Please design the lever that turns a crank's motion into the stroke of a vertical carriage.

Origin at its pivot, x along the lever, y up when it lies level:

- Pivot: a bronze bush, Ø14 outside.
- Crank: axis at x = 117, radius 40, with a ball-bearing roller Ø16 × 5 that drives the lever.
- Carriage: its pin stays 220 from the pivot, measured level, while the lever swings ±20°. On the pin is a Ø10 sleeve, 7 long. The lever must push this sleeve down with at most 1 of play, and must not touch it otherwise.
- A sprung toe, a separate part, does the lifting. It pivots on an M5 screw at (180, 0), stops on a Ø4 pin at (200, 0), and its spring hooks on a Ø5 pin at (44, 9.5).

The upward load at the carriage reaches 120 N. The lever runs in the sleeve's 7 mm length. Expect 100,000 cycles; 200 pieces a year.

The roller rolls on the lever's own edges, so the piece is C45 steel, 4.76 thick, which also fits the sleeve's length. The blank is laser-cut. Slot, jaw and seats are then milled in one set-up so that they agree, and the piece is blackened.

The roller's centre travels from 77 to 157. The slot gives 1 more at each end and is 16.15 wide for the Ø16 roller. In a lever 30 wide this leaves two webs of 6.9.

At the end of the stroke the roller is 110 from the pivot and the load 234. The bending is 120 × 124 = 14,900 N mm, or 25 MPa over the slotted section. The roller also presses on one web alone, with 120 × 234 / 110 = 255 N. Held at both ends over about 90, that web sees 255 × 90 / 8 / 38 = 75 MPa. The sum of about 100 MPa is modest for C45.

From x = 210 the lower part is cut away up to y = 5.5. What remains is a jaw 9.5 deep that passes 0.5 over the sleeve and pushes it down when the carriage hangs.

CAD program (OpenSCAD, mm):

```openscad
// Lift lever. The crank's roller runs in its slot. Its jaw reaches over the carriage's pin, so that the carriage cannot stay behind and fall: on an obstacle the crank stops and its clutch slips

$fn = 96;

THICK = 4.76;
TIGHT = 0.02;
CRANK_OFFSET = 117;
CRANK_R = 40;
LEVER_REACH = 220;
ROLLER = [5, 16, 5];
LEVER_W = 30;
BUSH_D = 14;
ROLLER_SPACER = [10, 7];  // the carriage's roller lies on the lever's sprung toe, and its spacer under the lever's jaw
JAW_GAP = 0.5;
TOE_AT = 180;
TOE_PIN = 4;
TOE_PIN_R = 20;
ANCHOR_AT = [44, 9.5];
ANCHOR_D = 5;

LEVER_L = LEVER_REACH + 24;
LEVER_SLOT = ROLLER[1] + 0.15;
LEVER_SLOT_L = 2 * CRANK_R + 2;
JAW_FROM = LEVER_REACH - 10;
JAW_Y = ROLLER_SPACER[0] / 2 + JAW_GAP;
JAW_R = 5;
END_R = 2;

module holes(d, places) {
    for (p = places) translate(p) circle(d = d);
}

module blank() {
    hull() {
        circle(d = LEVER_W);
        holes(2 * END_R, [for (s = [-1, 1]) [LEVER_L - END_R, s * (LEVER_W / 2 - END_R)]]);
    }
}

module slot() {
    hull()
        holes(LEVER_SLOT, [for (s = [-1, 1]) [CRANK_OFFSET + s * LEVER_SLOT_L / 2, 0]]);
}

module jaw() {
    translate([JAW_FROM, JAW_Y - 2 * LEVER_W])
        offset(r = JAW_R) offset(delta = -JAW_R)
            square(2 * LEVER_W);
}

module lever() {
    linear_extrude(THICK)
        difference() {
            blank();
            slot();
            jaw();
            holes(BUSH_D, [[0, 0]]);
            holes(5, [[TOE_AT, 0]]);
            holes(TOE_PIN - TIGHT, [[TOE_AT + TOE_PIN_R, 0]]);
            holes(ANCHOR_D, [ANCHOR_AT]);
        }
}

lever();
```
